This holds a submerged arc torch to the steel head plate of a welding manipulator. Please make it as two equal halves, one against the plate and one outside.

Datum is the torch axis, upright and 40 mm in front of the plate. The torch's barrel is a tube of phenolic laminate round the live copper, 32 mm in diameter outside and 25 mm inside. The plate has two M8 threads, 28 mm to the left and right of the axis. Up to 400 A flows inside the torch, and none may reach the plate, even with flux dust about. The torch weighs about 2.5 kg. Its tip is 485 mm below the clamp's middle and may be knocked with 50 N. It must come out for service without disturbing the plate. The pair serves one machine; 30 machines a year take 60 halves.

Phenolic laminate insulates, stands warmth and can be milled, so the clamp is a second barrier to the plate, behind the barrel. It must not be the only one: the steel screws join the plate and cross the open gap between the halves 8 mm from the barrel, where flux dust can settle. At 60 halves a year a mould would not pay.

Each half is 80 x 39.5 x 40 mm with half a 32 mm bore. The block fills the 40 mm to the plate less 0.5 mm, so a pair leaves a 1 mm gap that closes on the barrel. The same piece turned round makes the outer half; taking it off frees the torch.

Two 9 mm holes, 56 mm apart, let the M8 screws pass. They leave 7.5 mm of laminate to the bore and as much to the outside. A knock of 50 N at 485 mm gives 24 N m. Over the 40 mm height that is a couple of about 0.9 kN, well below what two M8 screws clamp with.

The part in CadQuery (millimetres):

```python
"""Torch clamp. One half of the insulating clamp."""

import cadquery as cq

CLEAR = {3: 3.2, 4: 4.5, 5: 5.5, 6: 6.6, 8: 9, 10: 11, 12: 13.5, 16: 17.5}


def pair(a, at=(0, 0)):
    return [(at[0] + i * a / 2, at[1]) for i in (-1, 1)]


TORCH_OUT = 40
BARREL_D = 32
CLAMP_W = 80
CLAMP_H = 40
CLAMP_SLIT = 1
CLAMP_SCREWS = 56

barrel = cq.Workplane("XY").circle(BARREL_D / 2).extrude(CLAMP_H / 2, both=True)

result = (
    cq.Workplane("XY", origin=(0, CLAMP_SLIT / 2, 0))
    .box(CLAMP_W, TORCH_OUT - CLAMP_SLIT / 2, CLAMP_H, centered=(True, False, True))
    .cut(barrel)
    .faces(">Y")
    .workplane(origin=(0, TORCH_OUT, 0))
    .pushPoints(pair(CLAMP_SCREWS))
    .hole(CLEAR[8])
)
```
